Design the lower half of a side-brush gearbox for a robot vacuum. Left and right use the same piece, 200,000 a year. Datum: brush axis, z up, mm; the cover joins at z 9.1.

- Motor: lies along x with its axis at y -19, z 9.1. Front face x -8.6, body 25 long, 20.1 wide, 15.1 high, front boss 6.1, tags at the rear.
- Worm, on the motor's shaft: 6 across, x -6.3 to 4.7. It drives the middle gear.
- Brush gear, acetal: 15.7 across, z 3.8 to 6.8, with a 7.4 journal going down through the floor.
- Middle gear: 13 across, on a 2 x 14 steel pin at y -10.5 starting at z 1; its lower end is at z 3.4.
- Base: an 11.2 hole on the brush axis, from z -0.6 to -2.1. Bosses of 4.6 for 2.2 screws at (14, -1), (-30, -3.2), (-30, -34.8), tops at z 7.1.

Peak brush torque is 0.06 N m. Hair and dust come from below, and the motor runs warm.

Splitting the box on the motor's axis lets motor and gears be laid in from above. PA6 suits it: the acetal journal can run directly in the moulded bore, and a warm motor doesn't soften it. The mould needs no slide.

Walls are 1.5 mm. The motor pocket is 7.6 mm deep below the joint against the motor's 7.55 mm half height, so its flats stop it from turning. A window at the rear frees the tags.

The journal's bearing runs from z 3.7 down to -2.1, which gives 5.8 mm of length with 0.2 mm of play. Its outside is an 11 mm boss that enters the base's hole and centres the gearbox there.

The pin presses into a 1.97 mm bore whose boss ends at z 3.3, just under the middle gear. Three ears sit 1 mm over the base's bosses and take small spigots of the cover. One screw at each ear then holds cover, case and base together.

The part in FreeCAD (millimetres):

```python
"""Brush case."""

import math

import FreeCAD as App
import Part
from FreeCAD import Vector

WALL = 1.5
DRAFT = 1
FINE_DRAFT = 0.6  # ears and inner bosses; the bores are straight
LEAD_IN = 0.3
RUNNING = 0.2  # moulded bearings, on the diameter
MODULE = 0.5
PINION_TEETH = 12
WORM_WHEEL_TEETH, BRUSH_GEAR_TEETH = 24, 30
WORM_D = 5
GEAR_PIN_HOLE = 1.97
GEAR_BOSS_D = 4.4
PIN_FLOOR = 1
EAR_D, EAR_T, EAR_SOCKET, SPIGOT_D, SPIGOT_H = 7.6, 3, 1, 4.4, 0.8
BOSS_D = 4.6
CLEAR_D = 2.4
RECESS_H = 7.5
BRUSH_BOX_Z = 9.6
BRUSH_BOX_HALF = 9.1
BRUSH_BOX_EARS = [(14, -1), (-30, -3.2), (-30, -34.8)]
BRUSH_MOTOR_X, CHAMBER_R, CHAMBER_W, CHAMBER_L = -8.6, 8.9, 14.2, 23.2
JOURNAL_D = 7.4
JOURNAL_BOSS_D = 11
BRUSH_BOSS_H = 3.3
MOTOR_D, MOTOR_L, MOTOR_BOSS = 20.1, 25, 6.1


def tan(degrees):
    return math.tan(math.radians(degrees))


WORM_WHEEL_Y = -MODULE * (PINION_TEETH + BRUSH_GEAR_TEETH) / 2
WORM_Y = WORM_WHEEL_Y - (MODULE * WORM_WHEEL_TEETH + WORM_D) / 2
BRUSH_GEAR_Z = BRUSH_BOSS_H + 0.5


def peg(d, z0, z1, draft=FINE_DRAFT, at=(0, 0)):
    """A round boss or hole."""
    height = abs(z1 - z0)
    base, direction = Vector(at[0], at[1], z0), Vector(0, 0, math.copysign(1, z1 - z0))
    if draft:
        return Part.makeCone(d / 2, d / 2 - height * tan(draft), height, base, direction)
    return Part.makeCylinder(d / 2, height, base, direction)


def bore(d, z0, z1, draft=0, at=(0, 0)):
    """A hole with a lead-in at z0."""
    hole = peg(d, z0, z1, draft, at)
    return hole.fuse(peg(d + 2 * LEAD_IN, z0, z0 + math.copysign(2 * LEAD_IN, z1 - z0), 45, at))


def rectangle(length, width, z, r, at):
    """A rectangular wire at z with corners of radius r."""
    x, y = length / 2 - r, width / 2 - r
    corners = [Vector(at[0] + i * x, at[1] + j * y, z) for i, j in ((1, 1), (-1, 1), (-1, -1), (1, -1))]
    if not r:
        return Part.makePolygon(corners + corners[:1])
    arcs = [Part.makeCircle(r, c, Vector(0, 0, 1), 90 * i, 90 * i + 90) for i, c in enumerate(corners)]
    edges = []
    for i, arc in enumerate(arcs):
        following = arcs[(i + 1) % 4]
        edges += [arc, Part.makeLine(arc.valueAt(arc.LastParameter), following.valueAt(following.FirstParameter))]
    return Part.Wire(edges)


def block(length, width, z0, z1, r=0, draft=DRAFT, at=(0, 0)):
    """A rectangular pad or pocket with corners of radius r."""
    outline = rectangle(length, width, z0, r, at)
    if not draft:
        return Part.Face(outline).extrude(Vector(0, 0, z1 - z0))
    inset = abs(z1 - z0) * tan(draft)
    end = rectangle(length - 2 * inset, width - 2 * inset, z1, r - inset if r else 0, at)
    return Part.makeLoft([outline, end], True, True)


def case_ears(body, ears, z):
    """Ears under the joint face at z: each sits over a boss of the base and takes a spigot of the cover."""
    body = body.fuse([peg(EAR_D, z, z - EAR_T, at=at) for at in ears]).removeSplitter()
    for at in ears:
        body = body.cut(peg(BOSS_D + RUNNING + 0.1, z - EAR_T, z - EAR_T + EAR_SOCKET, 3, at))
        body = body.cut(peg(SPIGOT_D + 0.1, z, z - SPIGOT_H - 0.1, 3, at))
        body = body.cut(peg(CLEAR_D, z, z - EAR_T, 0, at))
    return body


def brush_box_half(z1):
    """Half of the gearbox, from the motor's axis to z1: a pocket for the motor and a chamber for the gears."""
    z0, floor = BRUSH_BOX_HALF, z1 + math.copysign(WALL, BRUSH_BOX_HALF - z1)
    motor_at = (BRUSH_MOTOR_X - MOTOR_L / 2, WORM_Y)
    shapes = []
    for grow, z in ((2 * WALL, z1), (0, floor)):
        motor = block(MOTOR_L + 0.3 + grow, MOTOR_D + 0.1 + grow, z0, z, 0.5 + grow / 2, at=motor_at)
        chamber = block(CHAMBER_W + grow, CHAMBER_L + grow, z0, z, 1 + grow / 2, at=(0, -CHAMBER_L / 2))
        shapes.append((motor, chamber, peg(2 * CHAMBER_R + grow, z0, z, DRAFT)))
    outside, inside = shapes
    body = outside[0].fuse(outside[1]).fuse(outside[2]).removeSplitter()
    for pocket in inside:
        body = body.cut(pocket)
    body = body.cut(Part.makeCylinder(MOTOR_BOSS / 2 + 0.05, 5, Vector(BRUSH_MOTOR_X - 2.5, WORM_Y, z0), Vector(1, 0, 0)))
    window = block(5, MOTOR_D - 3, z0, z0 + math.copysign(MOTOR_BOSS / 2 + 0.2, z1 - z0), 0, 5, (BRUSH_MOTOR_X - MOTOR_L - 1, WORM_Y))  # window for the tags
    return body.cut(window)


def brush_box_webs(z1):
    webs = []
    for x, y in BRUSH_BOX_EARS:
        toward = (-3.1, 0) if x > 0 else (0, math.copysign(3.3, WORM_Y - y))
        webs.append(block(*((2.6, 5) if x > 0 else (5, 2.6)), BRUSH_BOX_HALF, z1, draft=0, at=(x + toward[0], y + toward[1])))
    return webs


case = brush_box_half(0)
case = case.fuse(brush_box_webs(BRUSH_BOX_HALF - EAR_T + EAR_SOCKET)).removeSplitter()
case = case_ears(case, BRUSH_BOX_EARS, BRUSH_BOX_HALF)
case = case.fuse(peg(JOURNAL_BOSS_D, 0, RECESS_H - BRUSH_BOX_Z, 3))
case = case.fuse(peg(JOURNAL_BOSS_D - 0.6, WALL, BRUSH_GEAR_Z - 0.1)).removeSplitter()
case = case.cut(bore(JOURNAL_D + RUNNING, BRUSH_GEAR_Z - 0.1, RECESS_H - BRUSH_BOX_Z))
wheel_at = (0, WORM_WHEEL_Y)
case = case.fuse(peg(GEAR_BOSS_D, WALL, BRUSH_BOSS_H, at=wheel_at)).removeSplitter()
case = case.cut(bore(GEAR_PIN_HOLE, BRUSH_BOSS_H, PIN_FLOOR, at=wheel_at))

result = case.removeSplitter()
Part.show(result)
```
